A drone's rotor pulls its shaft upward out of the motor. Something at the shaft's lower end must pass that pull to the lower bearing.
- The bearing is a 6003: 17 mm bore, inner ring 22.8 mm outside. Only the inner ring may be touched.
- The shaft ends 0.5 mm inside the bearing's lower face, and has an M8 thread 14 mm deep.
- A circuit board's processor lies 9.9 mm below the bearing's face; keep at least 1 mm clear of it.
- Lift is 540 N at most, at up to 2,600 rpm.
- 600 a year.

A plain thick washer does this, provided it bears on the inner ring alone. Its 22 mm outside stays within the ring's 22.8 mm. The 8.4 mm bore clears an M8 x 16 button-head screw, which holds it. Because the shaft ends short of the bearing's face, the washer clamps the ring and not the shaft.

The thickness is 4 mm. With the 4.4 mm screw head below it, 1.5 mm remains to the processor. The screw still reaches 11.5 mm into the shaft. Across a diameter the lift bends the washer with about 0.7 N m; over 36 mm³ that is 20 MPa, which leaves most of its strength for the screw's preload.

It is turned, drilled and parted off from stainless 303 bar in one set-up. The steel cuts freely and needs no coating that could flake near a bearing.

CAD program (build123d, mm):

```python
"""Retainer."""

from build123d import *

CLEARANCE = {3: 3.4, 4: 4.5, 5: 5.5, 6: 6.6, 8: 8.4}
BELL_CEILING = 86.5
BEARING = (17, 35, 10)
BEARING_Z = (49, 74)
CARRIER_TOP = BEARING_Z[1] + BEARING[2]
SPACER_D = 22
RETAINER = 4
HUB_TOP = 104
SLEEVE_D = 16
DRAG_WASHER = (36, 1)
BLADE_ROOT = 14
BLADE_PLAY = 0.45
CAP_Z = HUB_TOP + 2 * DRAG_WASHER[1] + BLADE_ROOT + BLADE_PLAY


def ring(outer, inner, height):
    with BuildPart() as piece:
        with BuildSketch():
            Circle(outer / 2)
            Circle(inner / 2, mode=Mode.SUBTRACT)
        extrude(amount=height)
    return piece.part


RINGS = {  # plain turned rings: outside, bore, length
    "bearing_spacer": (SPACER_D, BEARING[0] + 0.1, BEARING_Z[1] - BEARING_Z[0] - BEARING[2]),
    "bell_spacer": (SPACER_D, BEARING[0] + 0.1, BELL_CEILING - CARRIER_TOP),
    "retainer": (SPACER_D, CLEARANCE[8], RETAINER),
    "blade_sleeve": (SLEEVE_D - 0.2, 8.1, CAP_Z - HUB_TOP)}

result = ring(*RINGS['retainer'])
```
